In a motor's terminal box three phase leads are bolted to the cores of a power cable. The board holds the three terminals and insulates them from the box.

- Terminals: brass M5 studs, each with a hexagonal collar 8 mm across flats and 12.5 long, grooved near its foot. The lugs seat on top of the collars, 15 mm above the board's base.
- Lugs and washers are 10 mm wide.
- Base: a flat metal plinth with M3 threads at (-8, 11) and (8, -11) mm from the board's middle.
- Room: 52 x 35 mm, between the box's wall and the boss of the earth screw. In it the head of a box screw, 7 mm across, stands at (-14.5, -11.5) mm from the board's middle and rises 2 mm above the plinth.
- Electrical: 230 V between phases, 23.3 A continuous, 74 A peak.
- Tightening an M5 nut must not turn or lift a stud.
- Hot joints and a box near 120 °C must not soften it.

3,000 boards a year.

A thermoplastic could creep under a hot, tightened terminal. Phenolic does not soften, so the board is pressed in bakelite straight over the collars of the studs. The hexagons stop the studs from turning, and the material in their grooves stops them from lifting.

The studs stand 16 mm apart, which leaves 6 mm between neighbouring 10 mm lugs. Under each stud lie 2.5 mm of bakelite. The body is 46 x 14 mm and 8 high, and between the studs two barriers rise 12 mm above it, 5 mm past the lugs' seats, which lengthens the path from phase to phase.

Two ears, 3.5 mm thick and on opposite sides, take the M3 screws in 3.4 mm holes. There the screw heads stay low and outside the row of studs. Draft is 1°.

CAD program (CadQuery, mm):

```python
"""Terminal board."""

import math

import cadquery as cq

THREAD = {3: (0.5, 2.5, 3.4), 4: (0.7, 3.3, 4.5), 5: (0.8, 4.2, 5.5), 8: (1.25, 6.8, 9)}
LEAD_IN = 0.5
PLASTIC_DRAFT = 1
BOARD_L = 46
BOARD_W = 14
BOARD_H = 8
STUD_PITCH, STUD_L, STUD_SEAT = 16, 10, 15  # long enough for the cable's lug, back to back with the motor's
STUD_COLLAR, STUD_GROOVE = 12.5, 1.5
BARRIER_T, BARRIER_H = 2.4, 12
EAR_AT = (-STUD_PITCH / 2, 11)
EAR_D = 8
EAR_T = 3.5
EAR_HOLES = [EAR_AT, (-EAR_AT[0], -EAR_AT[1])]
M5_AF = 8
STUDS = [-STUD_PITCH, 0, STUD_PITCH]


def board_outline():
    x, y = BOARD_L / 2, BOARD_W / 2
    ear_x, ear_y = EAR_HOLES[1]
    left, right = ear_x - EAR_D / 2, ear_x + EAR_D / 2
    corner_r, ear_r = 2, 1.5
    outline = cq.Workplane("XY").moveTo(corner_r - x, -y)
    for s in (1, -1):  # the half with the lower ear, then the same half turned round
        outline = (
            outline.lineTo(s * (left - ear_r), -s * y)
            .tangentArcPoint((s * left, -s * (y + ear_r)), relative=False)
            .lineTo(s * left, s * ear_y)
            .tangentArcPoint((s * right, s * ear_y), relative=False)
            .lineTo(s * right, -s * (y + ear_r))
            .tangentArcPoint((s * (right + ear_r), -s * y), relative=False)
            .lineTo(s * (x - corner_r), -s * y)
            .tangentArcPoint((s * x, -s * (y - corner_r)), relative=False)
            .lineTo(s * x, s * (y - corner_r))
            .tangentArcPoint((s * (x - corner_r), s * y), relative=False)
        )
    return outline.close()


def terminal_board_moulding():
    """The board with its room for the studs filled."""
    base = board_outline().extrude(EAR_T, taper=PLASTIC_DRAFT)
    upper = (
        cq.Workplane("XY", origin=(0, 0, EAR_T))
        .placeSketch(cq.Sketch().rect(BOARD_L - 0.4, BOARD_W - 0.4).vertices().fillet(2).reset())
        .extrude(BOARD_H - EAR_T, taper=PLASTIC_DRAFT)
    )
    barrier = (  # barriers between the phases
        cq.Workplane("XY", origin=(0, 0, BOARD_H))
        .placeSketch(cq.Sketch().rect(BARRIER_T, BOARD_W - 1).vertices().fillet(0.8).reset())
        .extrude(BARRIER_H, taper=PLASTIC_DRAFT)
    )
    holes = cq.Workplane("XY").pushPoints(EAR_HOLES).circle(THREAD[3][2] / 2).extrude(EAR_T)
    return (
        base.union(upper)
        .union(barrier.translate((-STUD_PITCH / 2, 0, 0)))
        .union(barrier.translate((STUD_PITCH / 2, 0, 0)))
        .cut(holes)
    )


def hexagon(across, height):
    """A chamfered hexagonal prism with two flats facing along x."""
    corner = across / math.sqrt(3)
    corners = [
        (corner * math.cos(math.radians(a)), corner * math.sin(math.radians(a)))
        for a in range(30, 390, 60)
    ]
    prism = cq.Workplane("XY").polyline(corners).close().extrude(height)
    return (
        cq.Workplane("XY")
        .circle(0.578 * across)
        .extrude(height)
        .edges("%CIRCLE")
        .chamfer(0.06 * across)
        .intersect(prism)
    )


def make_terminal_stud():
    """The lug seats on the collar, whose groove and flats lock it in the board."""
    thread = cq.Workplane("XY").circle(5 / 2).extrude(STUD_L).faces(">Z").chamfer(LEAD_IN)
    groove = (
        cq.Workplane("XY", origin=(0, 0, STUD_GROOVE - STUD_COLLAR))
        .circle(M5_AF)
        .circle(M5_AF / 2 - 1)
        .extrude(STUD_GROOVE)
    )
    return hexagon(M5_AF, STUD_COLLAR).translate((0, 0, -STUD_COLLAR)).union(thread).cut(groove)


board = terminal_board_moulding()
stud = make_terminal_stud()
for x in STUDS:  # moulded over the collars of three brass studs
    board = board.cut(stud.translate((x, 0, STUD_SEAT)))

result = board
```
